- Side cover for a recoiling tool's mount on a robot arm. It keeps fingers off a polyurethane buffer, and ties the mount's two guides together.
- Datum: midway between the guides, on the tool's axis; x along the tool, z up.
- Guides: two blocks, each 30 mm along x and 60 mm high, centred at x = ±42.5. Their side faces are flush.
- Each guide has two M4 threads in its side face, at x = ±51.5 and z = ±21. The far side, 72 mm away, has the same flush faces and threads.
- The plate under the guides closes the gap between them from below. Above and on the far side it is open.
- Screw heads on top of the guides reach z = 36. The tool's sight passes over them at z = 49.
- The buffer between them is 56 mm in diameter and lies 8 mm behind the side faces. It bulges when squeezed.
- Recoil pushes one guide with up to 3 kN.
- Outdoors, near cameras that glare would disturb.
- 12 a year.

Both guides offer a flush side face, so a plain sheet can tie them, and one bend makes a roof of its upper edge. It is laser-cut from 2 mm 5052 sheet, bent to an inner radius of 3 mm and painted black against glare.

It measures 119 × 68 × 37 mm over all. Lengthwise it laps 2 mm past the outer ends of the guides, and so closes the whole 55 mm gap on this side of the buffer. Its lower edge stays 1 mm inside the guides, clear of the plate under them. The buffer keeps its 8 mm to bulge into.

As a finger guard a flat plate falls short. It shuts one side only: above and on the far side the 55 mm gap stays open, and fingers reach the buffer. So the upper edge is carried up and bent inward as a roof, with the underside at z = 37 and the edge 1 mm short of the tool's axis. That clears the screw heads by 1 mm and the sight by 10 mm. Each mount takes two covers, the second turned round and screwed to the far side, which makes 24 a year. Between the two roofs a slit of 2 mm is left. Over each guide a slot 7 mm high stays open at the end, but it is 30 mm deep before it meets the gap, and ISO 13857 asks 20 mm for a slot of 6 to 8 mm.

As a tie it is strong enough. If all 3 kN went through one sheet, the section of its upright through two 4.5 mm holes would be 59 × 2 mm, and would see a mean of 25 MPa. The holes are the weaker spot: once the sheet has slipped in its clearance, each of its two screws in a guide bears with 1.5 kN on 4 × 2 mm. That is 188 MPa, where 5052-H32 takes about 250 MPa before the hole stretches. The clearance holes also let the guides line up on the tool before the covers are tightened. The corners are rounded to 4 mm.

CAD program (FreeCAD, mm):

```python
"""Mount cover. Ties the two guides (CLAMP in the names below) together, and keeps fingers off the buffer.

A mount takes two: the second is turned round and screwed to the far side, and their roofs close the gap from above.

The brief's datum lies at x = 192.5, y = 0, z = 0 here; the cover lies on the guides' faces at y = -36.
"""

import math

import FreeCAD as App
import Part
from FreeCAD import Vector

FRONT = Vector(1, 0, 0)
RIGHT = Vector(0, -1, 0)

CLEAR = {3: 3.4, 4: 4.5, 5: 5.5, 6: 6.6, 8: 9, 10: 11, 12: 13.5}
HOOD_T = 2
CLAMP_H = 30
CLAMP_HALF = 36
CLAMP_X = (150, 235)
CLAMP_W = 30
CLAMP_SIDE_SCREW = (9, 21)
ROOF_Z = 37  # its underside, 1 mm over the heads of the guides' screws
ROOF_EDGE = -1  # just short of the tool's axis, where the second cover's roof begins
ROOF_BEND = 3  # inner radius
MOUNT_COVER_SCREWS = [Vector(x, -CLAMP_HALF, z)
                      for x in (CLAMP_X[0] - CLAMP_SIDE_SCREW[0], CLAMP_X[1] + CLAMP_SIDE_SCREW[0])
                      for z in (-CLAMP_SIDE_SCREW[1], CLAMP_SIDE_SCREW[1])]


def line(a, b):
    return Part.LineSegment(a, b).toShape()


def bend(centre, radius):
    """A quarter circle in the (y, z) plane, from the wall up to the roof."""
    d = radius * math.sqrt(0.5)
    return Part.Arc(centre + Vector(0, -radius, 0), centre + Vector(0, -d, d), centre + Vector(0, 0, radius)).toShape()


x0 = CLAMP_X[0] - CLAMP_W / 2 - 2
length = CLAMP_X[1] - CLAMP_X[0] + CLAMP_W + 4
bottom = 1 - CLAMP_H
bend_y = -CLAMP_HALF + ROOF_BEND
bend_z = ROOF_Z - ROOF_BEND
centre = Vector(x0, bend_y, bend_z)

profile = Part.Wire([
    line(Vector(x0, -CLAMP_HALF, bottom), Vector(x0, -CLAMP_HALF, bend_z)),
    bend(centre, ROOF_BEND),
    line(Vector(x0, bend_y, ROOF_Z), Vector(x0, ROOF_EDGE, ROOF_Z)),
    line(Vector(x0, ROOF_EDGE, ROOF_Z), Vector(x0, ROOF_EDGE, ROOF_Z + HOOD_T)),
    line(Vector(x0, ROOF_EDGE, ROOF_Z + HOOD_T), Vector(x0, bend_y, ROOF_Z + HOOD_T)),
    bend(centre, ROOF_BEND + HOOD_T),
    line(Vector(x0, -CLAMP_HALF - HOOD_T, bend_z), Vector(x0, -CLAMP_HALF - HOOD_T, bottom)),
    line(Vector(x0, -CLAMP_HALF - HOOD_T, bottom), Vector(x0, -CLAMP_HALF, bottom)),
])
cover = Part.Face(profile).extrude(FRONT * length)

# lower corners and corners of the roof: the only edges as long as the sheet is thick
corners = [e for e in cover.Edges if abs(e.Length - HOOD_T) < 1e-4]
cover = cover.makeFillet(4, corners)

holes = [Part.makeCylinder(CLEAR[4] / 2, HOOD_T, p, RIGHT) for p in MOUNT_COVER_SCREWS]
cover = cover.cut(Part.makeCompound(holes))

result = cover
Part.show(result)
```
